- On each side of a quadcopter, this part ties the front propeller guard to the rear one, so that a knock on one is shared.
- Datum: midway between the two guards' posts, in line with them.
- Posts: 72.6 apart, 5.6 across. Each ends in a flat face with a spigot 3.6 across and 0.8 long.
- Directly below each post, 2.8 lower, stands a leg's post with a round seat, 3.7 across and 0.9 deep. One 1.7 mm screw runs down through all three.
- Rotor axes: 74 inboard, 148 apart; the propellers are 140 across and must stay at least 10 clear.
- Load: 6 N along the line of the posts, when the aircraft leans on a wall.
- Used outdoors and knocked about in transit. 20,000 a year.

The link fills the 2.8 mm between guard and leg, so one screw holds three pieces and the link needs none of its own. Each eye has a seat above and a spigot below, matching its neighbours; these carry the sideways load instead of the screw.

Between the eyes runs a bar 2.8 mm square. It bends inboard by 8 mm and then runs straight. Its corners lie 83 mm from the rotor axes, like the posts, which leaves the blade tips 11 mm from the bar and 10.2 mm from the wider eyes.

The bend gives the 6 N a lever of 8 mm: 48 N mm on a section of 3.6 mm³ is 13 MPa, low for nylon with 30 per cent glass. Corners of 10 mm radius spread it. The mould parts at half the height, and a flat shape like this needs no slide. Upright outer sides would scrape along 1.4 mm of steel in each half of the mould, so they have 1° of draft each way from the parting line, which takes 0.02 mm off each side at the top and bottom faces.

CAD program (CadQuery, mm):

```python
"""Guard link, drawn about the middle of the aircraft, z up and -x inboard.

The brief's datum lies at x = 163.45, y = 0; the guards' posts end at z = -23.
"""

import math
import cadquery as cq

ROTOR_X, ROTOR_Y = 89.5, 74
ARM_ANGLE = 30
DRAFT = 1
CLEAR = 1.9
SPIGOT_D, SPIGOT_H, SPIGOT_PLAY = 3.6, 0.8, 0.12  # round each screw of the cage: it locates the pieces and takes the shear
POST_R, POST_ANGLE, POST_D, PAD_BOTTOM = 83, 57, 5.6, -23
LINK_X, LINK_Y, LINK_W, LINK_H = 155.5, 23.5, 2.8, 2.8


def polar(r, angle, about=(0, 0)):
    return about[0] + r * math.cos(math.radians(angle)), about[1] + r * math.sin(math.radians(angle))


def lean(height, angle=DRAFT):
    return abs(height) * math.tan(math.radians(angle))


def pin(d, z0, z1, draft):
    """A round post or hole on the z axis, d across at z0 and narrowing toward z1."""
    return cq.Solid.makeCone(
        d / 2, d / 2 - lean(z1 - z0, draft), abs(z1 - z0), cq.Vector(0, 0, z0), cq.Vector(0, 0, z1 - z0)
    )


def spigot(z):
    """It hangs from a face at z."""
    return pin(SPIGOT_D, z, z - SPIGOT_H, 3)


def spigot_seat(z):
    return pin(SPIGOT_D + SPIGOT_PLAY, z, z - SPIGOT_H - 0.1, 3)


SIDE_POST = polar(POST_R, ARM_ANGLE - POST_ANGLE, (ROTOR_X, ROTOR_Y))

eyes = [SIDE_POST, (SIDE_POST[0], -SIDE_POST[1])]
parting = PAD_BOTTOM - LINK_H / 2  # the outer sides narrow from here, up and down
edge = LINK_W / 2 - lean(LINK_H / 2)

corners = [eyes[0], (LINK_X, LINK_Y), (LINK_X, -LINK_Y), eyes[1]]
path = cq.Wire.makePolygon([cq.Vector(x, y, parting) for x, y in corners]).fillet(10)

# the bar's section
half = [(-LINK_H / 2, edge), (0, LINK_W / 2), (LINK_H / 2, edge)]
section = cq.Plane(
    origin=(*eyes[0], parting),
    xDir=(0, 0, 1),
    normal=(LINK_X - eyes[0][0], LINK_Y - eyes[0][1], 0),
)
link = cq.Workplane(section).polyline([(z, -y) for z, y in half] + half[::-1]).close().sweep(path)

for x, y in eyes:
    eye = cq.Vector(x, y, 0)
    for face in (PAD_BOTTOM, PAD_BOTTOM - LINK_H):
        link = link.union(cq.Workplane(obj=pin(POST_D, parting, face, DRAFT).translate(eye)))
    link = link.union(cq.Workplane(obj=spigot(PAD_BOTTOM - LINK_H).translate(eye)))
    link = link.cut(cq.Workplane(obj=spigot_seat(PAD_BOTTOM).translate(eye)))

link = link.copyWorkplane(cq.Workplane("XY", origin=(0, 0, PAD_BOTTOM))).pushPoints(eyes).hole(CLEAR)

result = link
```
